The upper body of our waitress figure ends at the waist in a thin plastic shell, with a 30 mm square steel spine down its middle that carries on below. Design the piece that ties shell and spine together there and sets the upper body down on the chassis frame.

From the spine's centre, the shell's mouth measures 99 mm to each side, 82 to the front and 79 to the rear on the inside; it is a full oval, a superellipse with an exponent of about 2.3. Below lies a flat steel flange of nearly the same outline, on which you rest; the spine passes through it with only 0.5 mm to spare at each side and behind. Nine leads come up through it 52 mm ahead of the spine, in a row 52 mm wide. The load is about 400 N downward; the spine takes the bending. Expect damp from cleaning. One per robot, 300 a year.

Since it lies flat on the flange, the plate is hardly bent, and its edge does the real work of holding the shell. I cut it by laser from 4.76 mm mild steel. It follows the mouth with 0.2 mm left for glue, and its rim of roughly 580 mm gives about 2,700 mm² of bond.

The square hole in the middle is 30.2 mm, so the plate slides over the spine and is welded round it, on top only: a bead underneath would meet the flange and hold the plate off it. Coating follows the welding.

The front window is 76 × 34 mm and passes the leads with room to spare at both ends of the row. Three more windows, one at each side and one behind, leave sound webs: about 20 mm between the front window and the spine, and about 11 mm at the rim where it is narrowest. Together the four take out about 0.37 kg. All have round ends, so no lead meets a sharp corner.

The part in CadQuery (millimetres):

```python
"""Spine foot. Welded round the spine, and bonded into the torso's mouth."""

import math
import cadquery as cq

WALL = 3
DRAFT = 2  # each half leans in from its seam
PAST = 1.5  # a half's sections run this far past its seam, where it is trimmed
BOND = 0.2  # glue line
WAIST_Z = 922
TORSO = [  # height, half width, depth to the front, depth to the rear, fullness
    (910, 102, 85, 82, 2.3),
    (930, 102, 85, 82, 2.3),
    (952, 113, 95, 88, 2.4),
    (987, 129, 113, 96, 2.5),
    (1020, 139, 127, 101, 2.6),
    (1062, 145, 134, 106, 2.6),
    (1105, 147, 127, 106, 2.6),
    (1145, 150, 108, 100, 2.6),
    (1172, 150, 87, 83, 2.5),
    (1188, 143, 70, 68, 2.3),
    (1200, 125, 61, 60, 2.1),
    (1207, 94, 57, 56, 2),
    (1215, 68, 54, 53, 2),
    (1226, 55, 51, 51, 2),
    (1244, 50, 50, 50, 2),
    (1274, 50, 50, 50, 2),
]
WAIST_T = 4.76
WAIST_WINDOWS = [((0, -52), (76, 34), 0), ((64, 0), (76, 40), 90), ((-64, 0), (76, 40), 90), ((0, 50), (70, 34), 0)]  # centre, size, turn
SPINE, SPINE_WALL = 30, 2.5


def eased(rows, count, measured):
    """Rows at even steps, on curves that pass through the given ones and never overshoot them. The first few columns measure the steps."""
    steps = [math.dist(a[:measured], b[:measured]) for a, b in zip(rows, rows[1:])]
    rates = [[(v - u) / h for u, v in zip(a, b)] for a, b, h in zip(rows, rows[1:], steps)]
    slopes = [rates[0], *([2 * p * q / (p + q) if p * q > 0 else 0 for p, q in zip(a, b)] for a, b in zip(rates, rates[1:])), rates[-1]]
    out = []
    for i in range(count):
        s, k = i * sum(steps) / (count - 1), 0
        while k < len(steps) - 1 and s > steps[k]:
            s, k = s - steps[k], k + 1
        t, h = s / steps[k], steps[k]
        out.append([(1 + 2 * t) * (1 - t) ** 2 * a + t * (1 - t) ** 2 * h * p + t * t * (3 - 2 * t) * b + t * t * (t - 1) * h * q
                    for a, b, p, q in zip(rows[k], rows[k + 1], slopes[k], slopes[k + 1])])
    return out


def arch(centre, across, pull, half, high, fullness, count):
    """Evenly spaced points of a half section, from seam to seam over its crown."""
    high += PAST
    lean = math.tan(math.radians(DRAFT)) * high
    fine = []
    for k in range(401):
        turn = k * math.pi / 400
        rise = math.sin(turn) ** (2 / fullness) if 0 < k < 400 else 0
        fine.append(((half - lean * rise) * math.copysign(abs(math.cos(turn)) ** (2 / fullness), math.cos(turn)), high * rise - PAST))
    run = [0]
    for a, b in zip(fine, fine[1:]):
        run.append(run[-1] + math.dist(a, b))
    points = []
    for k in range(count):
        s = run[-1] * k / (count - 1)
        i = min(sum(r <= s for r in run), 400) - 1
        t = (s - run[i]) / (run[i + 1] - run[i])
        u, w = (a + (b - a) * t for a, b in zip(fine[i], fine[i + 1]))
        points.append(centre + across * u + pull * w)
    return points


def level_plan(rows, z, inset):
    """The level outline of the torso at a height, as arcs, inset all round."""
    fine = eased(rows, 200, 2)
    k = sum(row[0] <= z for row in fine)
    t = (z - fine[k - 1][0]) / (fine[k][0] - fine[k - 1][0])
    _, half, front, rear, fullness = (a + (b - a) * t for a, b in zip(fine[k - 1], fine[k]))
    plan = cq.Workplane("XY").moveTo(half - inset, 0)
    for side, depth in ((-1, front), (1, rear)):
        rim = arch(cq.Vector(0, 0, 0), cq.Vector(-side, 0, 0), cq.Vector(0, side, 0), half, depth, fullness, 25)
        inner = [p + cq.Vector(b.y - a.y, a.x - b.x, 0).normalized() * inset for a, p, b in zip(rim, rim[1:], rim[2:])]
        points = [*inner, cq.Vector(side * (half - inset), 0, 0)]
        for i in range(0, 24, 2):
            plan = plan.threePointArc(points[i], points[i + 1])
    return plan.close()


outline = level_plan(TORSO, WAIST_Z, WALL + BOND)
hole = (SPINE + 0.2, SPINE + 0.2)
hole_y = 0

plate = outline.extrude(WAIST_T)
for at, size, turn in WAIST_WINDOWS:
    plate = plate.cut(cq.Workplane("XY").moveTo(*at).slot2D(*size, turn).extrude(WAIST_T))
plate = plate.cut(
    cq.Workplane("XY")
    .moveTo(0, hole_y)
    .rect(*hole)
    .extrude(WAIST_T)
    .edges("|Z")
    .fillet(2 * SPINE_WALL)
)

result = plate
```
